Inner face of the right fin of a survey aircraft with two tail booms: the side towards the stabiliser. Datum: leading edge on the boom's axis, y aft, z up.

- Outline: chord 148 mm at z 0; 84 mm at z 232, starting at y 85; 93 mm at z -51, starting at y 48. Both ends close in a further 4 mm. The section is given, about 10 mm from middle plane to outside at its thickest.
- The boom's fitting has a round nose, 18.6 mm across, from y -4 to 40. It is thicker than the front of the fin.
- The stabiliser's key, round-ended, 54 x 9 mm, passes through at y 78, z 0.
- Spars and backing strips inside are bonded to it.
- The lower end touches the ground in some landings.
- At most 25 g, since it sits far aft.
- 150 a year.

With 25 g to spend on about 330 cm² of skin, sheet is the answer. ABS of 0.5 mm comes to about 17 g, while 1 mm would weigh 34 g. I vacuum-form it in a female tool, so the outside and the closed ends come out true, and a router then trims the seam.

Two openings are cut. The first is a notch from the leading edge for the fitting's nose. It is 19.2 mm high, which leaves 0.3 mm above and below, and it narrows to a rounded point near y 36, where the fin is thick enough to cover the nose. The second is a round-ended slot of 55 x 10 mm for the key, with 0.5 mm free all round. The key therefore bears on the fitting inside and never on this thin edge.

The seam edge stops 0.09 mm short of the middle plane, as half the glue gap to the outer skin.

The model, in build123d:

```python
"""Right fin inner skin. It lies flat: x runs up the fin (the brief's z), y aft, and the skin bulges to -z from the fin's middle plane, z = 0."""

from bisect import bisect
from functools import cache
from math import cos, hypot, radians, sin, sqrt, tan
from build123d import *

SKIN = 0.5
SEAM = 0.09
DRAFT, SKIRT = 1.5, 3  # lean of a shell at its seam, and how far its tool runs on past it
FINE_R = 1.7
EDGE = 0.8
FIN_FOIL = ((0, 0), (1.2, 2), (2.5, 2.9), (5, 4), (10, 5.3), (20, 6.5), (30, 6.7), (45, 6.2), (60, 4.9), (70, 3.8))
TAIL_CHORD = 148
FIN_SCREW_Y = 77
FIN_ROWS = ((-51, 48, 93, 0.8), (0, 0, TAIL_CHORD, 1), (232, 85, 84, 0.8))  # z, leading edge, chord, share of the section's thickness
FIN_TIP = (4, 3, 2)  # length, and how far its two corners are drawn in
FITTING_NOTCH = [(-12, -9.6), (9.5, -9.6), (41, 0), (5, 9.6), (-12, 9.6)]  # y, z
KEY_Y = 78
KEY_L = 54
KEY_H = 9
FAR = 300


def smooth(knots, values):
    """A curve through the values that never overshoots them."""
    rates = [(b - a) / (v - u) for u, v, a, b in zip(knots, knots[1:], values, values[1:])]
    slopes = [rates[0], *(2 * p * q / (p + q) if p * q > 0 else 0 for p, q in zip(rates, rates[1:])), rates[-1]]

    def at(u):
        k = min(max(bisect(knots, u) - 1, 0), len(rates) - 1)
        h = knots[k + 1] - knots[k]
        t = (u - knots[k]) / h
        return (1 - t) ** 2 * ((1 + 2 * t) * values[k] + t * h * slopes[k]) + t * t * ((3 - 2 * t) * values[k + 1] + (t - 1) * h * slopes[k + 1])
    return at


def foil_edges(foil, chord, inset=0.0, full=1.0):
    """One side of a section in the XY plane, that far inside the skin: its curve, and its straight run to the trailing edge."""
    knots, fall = [sqrt(s) for s, _ in foil], foil[-1][1] / (100 - foil[-1][0])
    heights = [chord * h / 100 + EDGE * s / foil[-1][0] for s, h in foil]
    curve, points = smooth(knots, heights), [Vector(inset, 0)]
    for u, z in zip(knots[1:], heights[1:]):
        slope = -fall if u == knots[-1] else (curve(u + 0.01) - curve(u - 0.01)) / (0.04 * u * chord / 100)
        points.append(Vector(u * u * chord / 100 + inset * slope / hypot(1, slope), z - inset / hypot(1, slope)))
    points.append(Vector(chord - inset, EDGE + inset * (fall - hypot(1, fall))))
    points[1:] = [Vector(p.X, full * p.Y + (1 - full) * (EDGE - inset)) for p in points[1:]]
    ways = [Vector(0, points[1].Y / knots[1]), Vector(1, -fall * full) * (2 * knots[-1] * chord / 100)]
    return [Edge.make_spline(points[:-1], ways, parameters=knots, scale=False), Edge.make_line(points[-2], points[-1])]


def foil_half_ring(foil, x, lead, chord, full, inset):
    edges, past = foil_edges(foil, chord, inset, full), SKIRT + inset
    lean = past * tan(radians(2 * DRAFT))
    corners = [edges[1] @ 1, Vector(chord - inset + lean, -past), Vector(inset - lean, -past), edges[0] @ 0]
    return Plane.YZ.offset(x) * Pos(lead, 0) * Wire([*edges, *(Edge.make_line(a, b) for a, b in zip(corners, corners[1:]))])


def row_at(rows, x):
    a, b = next((a, b) for a, b in zip(rows, rows[1:]) if x <= b[0])
    return tuple(u + (v - u) * (x - a[0]) / (b[0] - a[0]) for u, v in zip(a, b))


@cache
def foil_shape(foil, rows, tips=(None, None), inset=0.0):
    """One side of a flying surface along X, with a skirt below its seam. tips: length and corners of each closed end, where the sheet draws thinner."""
    places = [rows[0][0]]
    for a, b in zip(rows, rows[1:]):
        bays = 1 if a[1:] == b[1:] else round((b[0] - a[0]) / 60)
        places += [a[0] + (b[0] - a[0]) * (k + 1) / bays for k in range(bays)]
    stations = [row_at(rows, x - 1e-9) for x in places]
    ends = []
    for end, way, tip in ((0, -1, tips[0]), (-1, 1, tips[1])):
        x, lead, chord, full = stations[end]
        if tip:
            turns = [radians(14 * k) for k in range(7)]
            ends.append([(x + way * (tip[0] - 0.7 * inset) * sin(t) / sin(turns[-1]), lead + tip[1] * (1 - cos(t)), chord - (tip[1] + tip[2]) * (1 - cos(t)), full * cos(t),
                          inset * (1 - 0.3 * sin(t))) for t in turns])
        else:
            stations[end] = (x + way * inset, lead, chord, full)
    shape = Solid.make_loft([foil_half_ring(foil, *s, inset) for s in stations], ruled=True)
    return shape.fuse(*(Solid.make_loft([foil_half_ring(foil, *s) for s in end]) for end in ends)) if ends else shape


def fin_shape(inset=0.0):
    return foil_shape(FIN_FOIL, FIN_ROWS, (FIN_TIP, FIN_TIP), inset)


@cache
def skin_blank(outer, inner, start, end, chord):
    """A skin as it is formed, bulging upward from its seam."""
    with BuildPart() as p:
        add(outer)
        add(inner, mode=Mode.SUBTRACT)
        with Locations((start, chord, SEAM)):
            Box(end - start, 2 * FAR, FAR, align=(Align.MIN, Align.MAX, Align.MIN), mode=Mode.INTERSECT)
    return p.part


def routed(blank, openings):
    with BuildPart() as p:
        add(blank)
        extrude(Pos(0, 0, -1) * openings, FAR / 4, dir=(0, 0, 1), mode=Mode.SUBTRACT)
    return p.part


def fin_blank():
    return skin_blank(fin_shape(), fin_shape(SKIN), -FAR, FAR, FAR)


def fin_openings(inner):
    with BuildSketch() as s:
        Polygon(*((z, y) for y, z in FITTING_NOTCH[::-1]), align=None)
        fillet(s.vertices().sort_by(Axis.Y)[-1], FINE_R)
        if inner:
            with Locations((0, KEY_Y)):
                SlotOverall(KEY_L + 1, KEY_H + 1, rotation=90)
        else:
            with Locations((0, FIN_SCREW_Y)):
                Circle(3.25)
    return s.sketch


@cache
def make_left_fin_inner_skin():
    return routed(fin_blank(), fin_openings(True))


def at(place, *point):
    return [round(v, 4) for v in (place * Pos(*point or (0, 0, 0))).position]


piece = make_left_fin_inner_skin()
about = Plane.XY

with BuildPart() as p:
    mirror(piece, about=about)

result = p.part
```
